- Cools a video transmitter of 27 x 27 mm in a drone's closed nose. It turns up to 1.4 W into heat.
- It lies on the transmitter's flat top, z = 0, with the origin at its centre.
- Four M2 screws at (±10, ±10) come from above through both units. Their heads are 3.8 mm across.
- Headroom: 12 mm within |x| = 9.5, and 7 mm outside that.
- Air drifts along y, from inlets beside the lens to louvres behind.
- A compass stands ahead of it, so nothing magnetic.
- Air outside reaches 40 °C. Quantity: 200 a year.

Aluminium conducts well and doesn't disturb the compass. A finned shape of constant section can be sawn from 6063-T6 profile, then drilled and black anodised.

The base covers the whole transmitter, 27 x 27 x 1.5 mm. Four fins of 1 mm stand at 4 mm pitch and reach 9 mm in all. They keep within 6.5 mm of the middle, where the headroom is, and leave 1.6 mm beside the screw heads. They run along y, with the air.

The fins add 4 x 2 x 27 x 7.5 = 1,620 mm² to the base's 729. At 15 W/m²K, 1.4 W then needs about 40 K; the bare base would need about 130 K. The air's real speed in the nose is unknown, so this is to be measured.

The model, in FreeCAD:

```python
"""Heat spreader. ."""

import FreeCAD as App
import Part
from FreeCAD import Vector

VIDEO_SIDE = 27
VIDEO_HOLES = 20
SINK_BASE, SINK_HIGH, SINK_FINS, SINK_FIN, SINK_PITCH = 1.5, 9, 4, 1, 4

base = Part.makeBox(VIDEO_SIDE, VIDEO_SIDE, SINK_BASE,
                    Vector(-VIDEO_SIDE / 2, -VIDEO_SIDE / 2, 0))

fins = []
for i in range(SINK_FINS):
    x = (i - (SINK_FINS - 1) / 2) * SINK_PITCH
    fins.append(Part.makeBox(SINK_FIN, VIDEO_SIDE, SINK_HIGH,
                             Vector(x - SINK_FIN / 2, -VIDEO_SIDE / 2, 0)))
sink = base.multiFuse(fins).removeSplitter()

for x in (-VIDEO_HOLES / 2, VIDEO_HOLES / 2):
    for y in (-VIDEO_HOLES / 2, VIDEO_HOLES / 2):
        sink = sink.cut(Part.makeCylinder(1.1, SINK_BASE + 2, Vector(x, y, -1)))

result = sink
Part.show(result)
```
